This housing holds a glider's rudder gear in the flooded stern, dry inside at 10.1 MPa outside. From the rudder's axis x runs forward, y to port; z is height over the hull's axis, in mm.

- Bolts to a flat cap at x 64: M5 at y −37 and 53, z 42 and 72. A 5 mm wire hole at y 0, z 40.5 needs sealing.
- Upright shaft: bearing 32 × 13 with its foot at z 41; wheel 32.1 across, z 56 to 64; gland with 36 spigot, z 72 to 82, and six M3 on a 45 circle. Angle sensor 20 × 5 below the shaft.
- Worm along x at y 21.1, z 60: tail bearing 16 × 5 from x −20, behind it a 1 mm shim; motor sleeve 34 across from x 40, 37 from x 54, with O-rings at x 44 and 49 and an M4 locking screw from below at x 59.
- Room: above z 29, within 104 of the hull's axis. Behind, a float ends at x −31; at the cap, sockets leave y −50 to 62.
- 30 yearly.

Worm and wheel mesh properly only if their axes keep their distance, so both shafts sit in one block, milled from 6061-T6 and anodised against sea water. The seats of each shaft are bored in one set-up.

From the top, bores of 36, 32 and 20 mm take gland, bearing and sensor. A notch beside the sensor's pocket leads its wire to the 5 mm hole, which has an O-ring groove round its mouth. Pocket and notch together fit in a 25.5 mm circle, so their 4 mm floor sees at most 0.75 × 10.1 × (12.75/4)² = 77 MPa.

From the front, a 37 mm mouth steps to 34 mm. The locking screw enters the mouth from below, so the sleeve's O-rings never pass its edge tightly, and a cone leads them into the smaller bore.

The body is 70 mm wide and 51 high, z 31 to 82. Two 10 mm ears at the front carry the M5 screws outside the bores.

CAD program (CadQuery, mm):

```python
"""Steering case."""

import math
import cadquery as cq


def tapped(thread, depth):
    d, pitch = thread
    core = round(d - pitch, 1)
    return [(core, depth + 2 * pitch), (d, depth)]


def coned(d, face):
    """A countersink or lead-in, d across at the face."""
    return cq.Solid.makeCone(d / 2, 0, d / 2, face.plane.origin, face.plane.zDir * -1)


def polar(radius, angle):
    return radius * math.cos(math.radians(angle)), radius * math.sin(math.radians(angle))


def bolt_circle(diameter, count, start=45, centre=(0, 0)):
    points = [polar(diameter / 2, start + 360 * k / count) for k in range(count)]
    return [(centre[0] + x, centre[1] + y) for x, y in points]


M3 = (3, 0.5)
M4 = (4, 0.7)
BEARING_3002, BEARING_625 = (15, 20.4, 32, 13), (5, 8.5, 16, 5)
EDGE = 0.5
END_FLOAT = 0.1
CAP_X = 374
RUDDER_X = 310
WORM_AT = WORM_Y, WORM_Z = 21.1, 60
CASE_AFT, CASE_FORE, CASE_SIDES, CASE_BOTTOM, CASE_TOP = -28, CAP_X - RUDDER_X, (-27, 43), 31, 82
EAR_T = 10
EAR_W = 16
CASE_BORE = 36
FOOT_Z = 41
HALL_Z = 35
HALL_D = 20
WIRE_Z = 40.5
CASE_SCREWS = [(y, z) for y in (CASE_SIDES[0] - 10, CASE_SIDES[1] + 10) for z in (42, 72)]
WHEEL_W = 8
WHEEL_Z = WORM_Z - WHEEL_W / 2
GLAND_SCREWS = bolt_circle(45, 6, 0)
SLEEVE_AFT = 40
SLEEVE_D = 34
SLEEVE_SCREW = 59
COLLAR_D, COLLAR_AFT = 37, 54  # the set screw enters this wider mouth, which the seals pass with 1.1 to spare before a cone leads them in
LEAD_IN_D, LEAD_IN_ANGLE = 36, 60
LEAD_IN_L = (LEAD_IN_D - SLEEVE_D) / 2 / math.tan(math.radians(LEAD_IN_ANGLE / 2))
WORM_TAIL = -20
WIRE_SEAL_D = 8
WIRE_GROOVE_W = 3.4
WIRE_GROOVE_DEPTH = 1.85
SHIM = (12, 15.8, 1)  # behind the worm's tail bearing, picked to leave the end float
WORM_DEPTH = CASE_FORE - WORM_TAIL + END_FLOAT + SHIM[2]

TOP_FACE = cq.Workplane("XY", origin=(0, 0, CASE_TOP))
SLEEVE_FACE = cq.Workplane(cq.Plane((SLEEVE_SCREW, WORM_Y, CASE_BOTTOM), (-1, 0, 0), (0, 0, -1)))
CASE_FACE = cq.Workplane("YZ", origin=(CASE_FORE, 0, 0))
WORM_FACE = cq.Workplane("YZ", origin=(CASE_FORE, *WORM_AT))


def drill(piece, face, at, cuts):
    """Cuts like holes into the piece, each a row of (diameter, depth) from the face."""
    for d, depth in cuts:
        piece = piece.cut(face.pushPoints(at).circle(d / 2).extrude(-depth))
    return piece


def case_block():
    low, high = CASE_SIDES
    ear_aft = CASE_FORE - EAR_T
    return (
        cq.Workplane("XY", origin=(0, 0, CASE_BOTTOM))
        .polyline(
            [
                (CASE_AFT, low),
                (ear_aft, low),
                (ear_aft, low - EAR_W),
                (CASE_FORE, low - EAR_W),
                (CASE_FORE, high + EAR_W),
                (ear_aft, high + EAR_W),
                (ear_aft, high),
                (CASE_AFT, high),
            ]
        )
        .close()
        .extrude(CASE_TOP - CASE_BOTTOM)
        .edges(
            cq.selectors.BoxSelector(
                (ear_aft - 1, low - 1, CASE_BOTTOM + 1), (ear_aft + 1, high + 1, CASE_TOP - 1)
            )
        )
        .fillet(5.5)
        .edges("|Z and <X")
        .fillet(14)
    )


case = case_block()

case = drill(
    case,
    TOP_FACE,
    [(0, 0)],
    [
        (CASE_BORE, CASE_TOP - WHEEL_Z + 2),
        (BEARING_3002[2], CASE_TOP - FOOT_Z),
        (24, CASE_TOP - FOOT_Z + 1),
        (HALL_D, CASE_TOP - HALL_Z),
    ],
).cut(cq.Workplane(obj=coned(CASE_BORE + 1.6, TOP_FACE)))
case = drill(case, TOP_FACE, GLAND_SCREWS, tapped(M3, 6.5))
# the angle sensor's lead rises in this, from the pocket to the wire hole
case = drill(case, TOP_FACE, [(HALL_D / 2 + 1.5, 0)], [(8, CASE_TOP - HALL_Z)])
case = drill(case, SLEEVE_FACE, [(0, 0)], tapped(M4, 12))

case = drill(
    case,
    WORM_FACE,
    [(0, 0)],
    [
        (COLLAR_D, CASE_FORE - COLLAR_AFT),
        (SLEEVE_D, CASE_FORE - SLEEVE_AFT),
        (17, WORM_DEPTH - SHIM[2] - BEARING_625[3]),
        (BEARING_625[2] - 0.1, WORM_DEPTH),
        (BEARING_625[2], WORM_DEPTH - EDGE),
    ],
).cut(cq.Workplane(obj=coned(COLLAR_D + 1, WORM_FACE)))
case = drill(case, CASE_FACE, [(0, WIRE_Z)], [(5, CASE_FORE - 8)])
case = drill(case, CASE_FACE, CASE_SCREWS, [(5.5, EAR_T + 1)])

lead_in = cq.Solid.makeCone(
    LEAD_IN_D / 2, SLEEVE_D / 2, LEAD_IN_L, cq.Vector(COLLAR_AFT, WORM_Y, WORM_Z), cq.Vector(-1, 0, 0)
)
wire_groove = (
    CASE_FACE.pushPoints([(0, WIRE_Z)])
    .circle(WIRE_SEAL_D / 2 + WIRE_GROOVE_W)
    .circle(WIRE_SEAL_D / 2)
    .extrude(-WIRE_GROOVE_DEPTH)
)
case = case.cut(cq.Workplane(obj=lead_in)).cut(wire_groove)

result = case
```
